- Adds 320 mm to a plug-together mast that a plastering carriage climbs. Two per machine, 600 a year.
- Carriage wheels run on the mast's front and rear faces, 60 mm apart. Their flanges run 61 mm apart and overlap both side faces by 6 mm at each edge.
- Below: the next tube has a flat spigot, 50 × 8 mm, standing 60 mm up against the outer side wall. Two M8 screws stand in it, 16 and 50 mm above the joint.
- Above: the same spigot is to be welded inside this part's outer side wall.
- A safety catch, 12 mm thick, must find a hole in the inner side wall every 40 mm, continuing across joints, on a line 12 mm off centre: toward the rear on the right mast, seen from behind, and toward the front on the left one.
- Loads: 5.8 kN along the mast; 2.5 kN on one catch hole, which is the loaded carriage at rest. It may drop up to 40 mm before the catch finds a hole.
- Assembled by hand on wet sites.

Wheels need the front and rear faces smooth, so everything else goes into the side walls. I take 60 × 60 × 2.2 precision tube in S235. At a catch hole 5.8 kN gives only about 13 MPa; the square shape is there for the wheels.

Eight 20 mm holes run down the inner wall, the first 20 mm from the top, so the 40 mm pitch carries on over each joint. Their edges stay 1.7 mm clear of the wheel flanges. The 20 mm land between holes takes 2.5 kN in shear at about 28 MPa. That is the carriage at rest. A drop of 40 mm adds 100 J, and the land shears off at about 19 kN, so catch and wall must give at least 6 mm between them if one hole stops it all. Nothing here shows that they do: a drop test with the loaded carriage must, before anyone works near a raised one.

The outer wall has an 8.2 mm slot from the foot, just long enough to pass the upper screw. Its mouth flares to 20 mm so that it finds the screws by itself. Tightening them clamps the wall to the spigot without play. Two 12 mm holes near the top are for plug welds.

The tube is sawn, drilled and slotted, and the edges of its ends and slot are broken. So are the outer edges of the eight catch holes, by 0.3 mm: left as drilled, they would be sharp where hands grip the tube. The spigot is welded in before the tube is zinc-plated, as welding would burn the zinc off and give harmful fumes. It is zinc because wheels would wear paint away.

The model, in FreeCAD:

```python
"""Long extension."""

import FreeCAD as App
import Part
from FreeCAD import Vector

RIGHT = Vector(1, 0, 0)
LEFT = Vector(-1, 0, 0)
BOLT_PIVOT = 8.2  # width of the slot, close on the M8 screws
MAST = 60
MAST_WALL = 2.2
SPIGOT_SCREWS = (16, 50)
PLUG_WELDS = (15, 45)
SLOT_L = SPIGOT_SCREWS[1] + 2
SLOT_FLARE = 6
CATCH_HOLE = 20
CATCH_PITCH = 40
EXTENSION_L = (320, 240, 160)
EDGE_BREAK = 0.3  # on the cut edges of sheets and tubes that a hand meets
CATCH_T = 12
CATCH_Y = -18
CATCH_LINE = CATCH_Y + CATCH_T / 2
TOL = 1e-4


def drill(shape, d, starts, depth, along):
    return shape.cut([Part.makeCylinder(d / 2, depth, Vector(*start), along) for start in starts])


def break_edges(shape, thickness, size):
    """Chamfers the wall inside and outside, round the tube's ends and along the slot but not at the round holes; a size of 0 leaves it as cut."""
    if not size:
        return shape
    top = shape.BoundBox.ZMax
    half = BOLT_PIVOT / 2
    edges = []
    for edge in shape.Edges:
        c = edge.CenterOfMass
        at_end = c.z < TOL or c.z > top - TOL
        at_slot = (c.x > MAST / 2 - MAST_WALL - TOL
                   and abs(c.y) < half + SLOT_FLARE
                   and c.z < SLOT_L + half)
        if (at_end or at_slot) and edge.Length > 3.5 * thickness:
            edges.append(edge)
    return shape.makeChamfer(size, edges)


def rounded_bar(width, height, radius, length):
    bar = Part.makeBox(width, height, length, Vector(-width / 2, -height / 2, 0))
    corners = [e for e in bar.Edges if e.BoundBox.ZLength > length / 2]
    return bar.makeFillet(radius, corners)


def box_section(width, height, wall, length):
    outer = rounded_bar(width, height, 1.5 * wall, length)
    inner = rounded_bar(width - 2 * wall, height - 2 * wall, 0.5 * wall, length)
    return outer.cut(inner)


def mast_wall(length, catch_holes):
    """Precision tube, EN 10305-5: the fall catch's holes are in its inner wall, and the spigot's plug welds in its outer wall, +X."""
    wall = box_section(MAST, MAST, MAST_WALL, length)
    wall = drill(wall, CATCH_HOLE, [(-MAST / 2, CATCH_LINE, length - (k + 0.5) * CATCH_PITCH) for k in range(catch_holes)], MAST_WALL, RIGHT)
    return drill(wall, 12, [(MAST / 2, 0, length - z) for z in PLUG_WELDS], MAST_WALL, LEFT)


def break_catch_holes(shape, size):
    """Chamfers the catch holes' outer edges, where hands grip the tube; a size of 0 leaves them as cut."""
    if not size:
        return shape
    edges = [e for e in shape.Edges if e.isClosed() and e.CenterOfMass.x < -MAST / 2 + TOL]
    return shape.makeChamfer(size, edges)


def clamp_slot(shape):
    """It runs up the outer wall from the tube's foot, and its flared mouth finds the spigot's screws."""
    half = BOLT_PIVOT / 2
    x = MAST / 2 - MAST_WALL
    left = Vector(x, -half, SLOT_L)
    right = Vector(x, half, SLOT_L)
    sides = Part.makePolygon([
        right,
        Vector(x, half, SLOT_FLARE),
        Vector(x, half + SLOT_FLARE, 0),
        Vector(x, -half - SLOT_FLARE, 0),
        Vector(x, -half, SLOT_FLARE),
        left,
    ])
    end = Part.Arc(left, Vector(x, 0, SLOT_L + half), right).toShape()
    slot = Part.Face(Part.Wire(sides.Edges + [end]))
    return shape.cut(slot.extrude(RIGHT * MAST_WALL))


bevel = EDGE_BREAK
length = EXTENSION_L[0]

tube = mast_wall(length, length // CATCH_PITCH)
tube = clamp_slot(tube)
tube = break_edges(tube, MAST_WALL, bevel)
tube = break_catch_holes(tube, bevel)

result = tube
Part.show(result)
```
